One upright shaft turns both locking cranks of an autoclave door through 84 degrees, driven by a motor whose clutch slips at 6 N m. Heights count from the middle between the door's two beams: the cranks, 15 mm thick, sit at +125 and −125 mm, each between two 10 mm cheeks 25 mm apart with 16 mm holes, and the motor's hub is cross-drilled 5 mm at +27, as the cranks are at their middles, all square to the crank arms. Steam pushes each crank against the shaft with 14.8 kN at 2.8 bar and 22.2 kN at proof, within 2 degrees of the arm's direction; without power, staff turn the shaft from below with a 6 mm hexagon key, through an opening in a cover whose lower edge is at −255. The shaft is fitted from above through cheeks, cranks and hub, and 400 are made a year.

A plain bar of one diameter does this, because it has to slide through four cheeks, two cranks and the hub. It is sawn to 394.5 mm and ground to 15.95 mm, for 0.05 mm of play.

The load is bending inside each beam. At proof, with the cheeks bearing at their middles, it is 11,100 × (17.5 − 3.75) / (π × 15.95³ / 32) = 380 MPa. Soft stainless would yield, so the shaft is 420 hardened to 45 HRC.

Three parallel 5 mm cross holes take the pins for cranks and hub. They run square to the crank arms, which puts them close to the neutral axis of the bending, where they cost only about 5% of the stiffness.

The top ends flush with the upper beam. The bottom runs down to −247, 8 mm inside the cover's edge, where the key reaches it. Its hexagon socket is broached 6.1 mm across flats and 8 mm deep. The round pilot goes 3 mm deeper, to hold the chips.

The part in build123d (millimetres):

```python
"""Lock shaft."""

from build123d import *

AZ = 295
BEAM_DZ = 125
FORK_H = 45
SHAFT_D = 15.95
CROSS_PIN = 5
HUB_PIN_Z = 27
KEY_Z, KEY_FLATS, KEY_DEPTH = 48, 6.1, 8  # the lock shaft's lower end takes a 6 mm hexagon key, ISO 2936


def rod(d, a, b):
    way = Vector(b) - Vector(a)
    return Solid.make_cylinder(d / 2, way.length, Plane(a, z_dir=way))


def stack(z, *steps):
    """Round steps (diameter, end) along z; a negative diameter is a hexagon across flats."""
    with BuildPart() as p:
        for d, end in steps:
            with BuildSketch(Plane.XY.offset(z)):
                Circle(d / 2) if d > 0 else RegularPolygon(-d / 2, 6, major_radius=False)
            extrude(amount=end - z)
            z = end
    return p.part


def bores(d, axis, spots, start, end):
    """Holes along one axis, at spots given in the two other coordinates."""
    return [rod(d, (*s[:axis], start, *s[axis:]), (*s[:axis], end, *s[axis:])) for s in spots]


SHAFT_TOP, SHAFT_END, SHAFT_PINS = BEAM_DZ + FORK_H / 2, KEY_Z - AZ, (BEAM_DZ, -BEAM_DZ, HUB_PIN_Z)
KEY_PILOT, KEY_PILOT_L = KEY_FLATS + 0.2, KEY_DEPTH + 3

with BuildPart() as p:
    add(stack(SHAFT_END, (SHAFT_D, SHAFT_TOP)))
    add(bores(CROSS_PIN, 1, [(0, z) for z in SHAFT_PINS], -10, 10), mode=Mode.SUBTRACT)
    add([stack(SHAFT_END, (KEY_PILOT, SHAFT_END + KEY_PILOT_L)), stack(SHAFT_END, (-KEY_FLATS, SHAFT_END + KEY_DEPTH))], mode=Mode.SUBTRACT)

result = p.part
```
